The rotor of a spraying drone's motor turns on this shaft at up to 3,380 rpm and pulls upward on it with up to 345 N. Heights count from the lower face of the lower bearing. Two 12 x 28 x 8 mm ball bearings sit at 0 to 8 and at 28 to 36 mm, a loose spacer fills 36 to 42.5 mm, and the motor's bell, bored 11.97 mm, is pressed on from 42.5 to 54 mm. Above the bell there is a hole 18 mm across in the propeller hub, and below the lower bearing 8 mm is free. Propeller torque goes straight from bell to hub and not through the shaft. The motor is open to rain and spray. Should the press fit slip, the rotor must still stay on. 2,000 a year are needed.

Everything hangs on one load path: the rotor pulls up, and the shaft must hand that pull to the lower bearing. A head 16 mm across and 2.5 mm thick lies on top of the bell, so the rotor stays on even if its press fit slips. At the bottom a circlip in an 11.5 mm groove bears on the lower bearing's inner ring. There the stress is only 345 N / 104 mm² = 3.3 MPa.

The shaft is turned from 420 stainless, which resists the wet and can be hardened, here to 48 HRC. It is then ground to 12.01 mm. That is a light press in the bearings and 0.04 mm of interference in the bell. One diameter runs from the head to the end, so grinding takes a single setting, and bearings and spacer go on from below. The shaft ends 4 mm under the lower bearing, which leaves a shoulder of metal below the circlip groove, and has a 0.8 mm chamfer to start them.

The model, in build123d:

```python
"""Motor shaft. The lower face of the lower bearing, from which the brief counts heights, lies at z = 36."""

from build123d import *

BEARING_Z = (36, 64)
BELL_PAD = (48, 90)
SHAFT_D = 12.01
SHAFT_HEAD = (16, 2.5)
SHAFT_END = 32


def turned(profile, mode=Mode.ADD):
    """Revolves a half section of (radius, z) about z."""
    with BuildSketch(Plane.XZ) as half:
        Polygon(*profile, align=None)
    revolve(half.sketch, Axis.Z, mode=mode)


def shaft_profile():
    r, groove = SHAFT_D / 2, 11.5 / 2  # groove for DIN 471 12 x 1
    under, top = BELL_PAD[1], BELL_PAD[1] + SHAFT_HEAD[1]
    return [(0, top), (SHAFT_HEAD[0] / 2, top), (SHAFT_HEAD[0] / 2, under), (r, under), (r, BEARING_Z[0]), (groove, BEARING_Z[0]),
            (groove, BEARING_Z[0] - 1.1), (r, BEARING_Z[0] - 1.1), (r, SHAFT_END + 0.8), (r - 0.8, SHAFT_END), (0, SHAFT_END)]


with BuildPart() as shaft:
    turned(shaft_profile())

result = shaft.part
```
